A hydraulic travel drive hangs on this part, which passes its load forward into the side frame of a crawler. Measured from the drive's axis, the drive has a 180 mm spigot, a 246 mm flange and nine M12 bolts on a 220 mm circle; the frame's end plate stands 240 mm ahead, from 144 mm below the axis to 96 mm above it, two braces join the outboard face near heights of −86 and +82 mm, and a 5 mm motor housing of 160 mm outside radius joins the inboard face. Four hoses pass slantwise from 180 to 231 mm ahead, between 64 mm below and 65 mm above, the belt turns round it at 175 mm radius, and the sprocket brings 4,700 N m and a 24.5 kN pull acting 76 mm outboard of the drive's flange; 300 a year.

Torque first: 4,700 N m on nine bolts at 110 mm radius is 4.7 kN each. An M12 10.9 bolt tightened to about 50 kN grips with 7.5 kN, and the spigot takes the belt's pull.

The plate is 20 mm S355, laser cut, and welded in before its seats are made, because welding would pull them out of true. A 254 mm circle is then faced 2.5 mm deep on both sides, which leaves 15 mm under flange and bolt heads, and the 180 mm bore and its bolt holes are cut at the same stage.

Round the drive the outline has a radius of 162.5 mm. That leaves a 2.5 mm ledge for the housing's weld and about 12 mm to the belt. A notch 74 mm deep and 144 mm high lets the hoses through at the front. It leaves only two strips against the end plate, which is where the braces do their work.

The part in OpenSCAD (millimetres):

```openscad
// Drive plate. The drive's flange and its bolts bear on two sunk faces, which are cut with the bore after welding

$fn = 180;

BEAM_REAR = 260;
END_T = 20;
POCKET_R = 160;
POCKET_SLOPES = [17, 4];
POCKET_FRONT = BEAM_REAR - END_T;
DRIVE_PLATE_T = 20;
SHROUD_T = 5;
DRIVE_SEAT_T = 15;  // what is left under the drive's flange, where the plate is faced after welding
DRIVE_SEAT_D = 254;
HOSE_NOTCH = [74, 144];
WAY_CORNER = 15;
FRAME_SPIGOT = 180;
FRAME_PCD = 220;
FRAME_BOLTS = 9;
LEAD_IN = 1;
CLEARANCE = 13.5;  // M12
eps = 0.01;

function polar(radius, angle) = radius * [cos(angle), sin(angle)];

// Height above the axis at which a flank of that slope reaches x = front.
function flank_end(radius, front, slope) =
    let (p = polar(radius, 90 - slope))
    p.y - (front - p.x) * tan(slope);

module pocket_outline(radius, front) {
    polygon(concat(
        [for (a = [90 - POCKET_SLOPES[0] : 1 : 270 + POCKET_SLOPES[1]]) polar(radius, a)],
        [
            [front, -flank_end(radius, front, POCKET_SLOPES[1])],
            [front, flank_end(radius, front, POCKET_SLOPES[0])]
        ]
    ));
}

// The children at u from the plate's middle on both sides, each with z pointing away from it.
module both_ends(u) {
    for (turn = [0, 180])
        rotate([turn, 0, 0])
            translate([0, 0, u])
                children();
}

module plate() {
    difference() {
        linear_extrude(DRIVE_PLATE_T, center = true)
            difference() {
                pocket_outline(POCKET_R + SHROUD_T / 2, POCKET_FRONT);
                // hose way
                translate([POCKET_FRONT, 0])
                    offset(r = WAY_CORNER)
                        square([2 * HOSE_NOTCH[0] - 2 * WAY_CORNER, HOSE_NOTCH[1] - 2 * WAY_CORNER], center = true);
            }

        both_ends(DRIVE_SEAT_T / 2) {
            cylinder(h = DRIVE_PLATE_T, d = DRIVE_SEAT_D);
            // lead-in of the bore
            translate([0, 0, -LEAD_IN - eps])
                cylinder(h = LEAD_IN + 2 * eps, r1 = FRAME_SPIGOT / 2 - eps, r2 = FRAME_SPIGOT / 2 + LEAD_IN + eps);
        }

        cylinder(h = DRIVE_PLATE_T + 2 * eps, d = FRAME_SPIGOT, center = true);

        for (i = [0 : FRAME_BOLTS - 1])
            rotate([0, 0, i * 360 / FRAME_BOLTS])
                translate([FRAME_PCD / 2, 0, 0])
                    cylinder(h = DRIVE_PLATE_T + 2 * eps, d = CLEARANCE, center = true);
    }
}

plate();
```
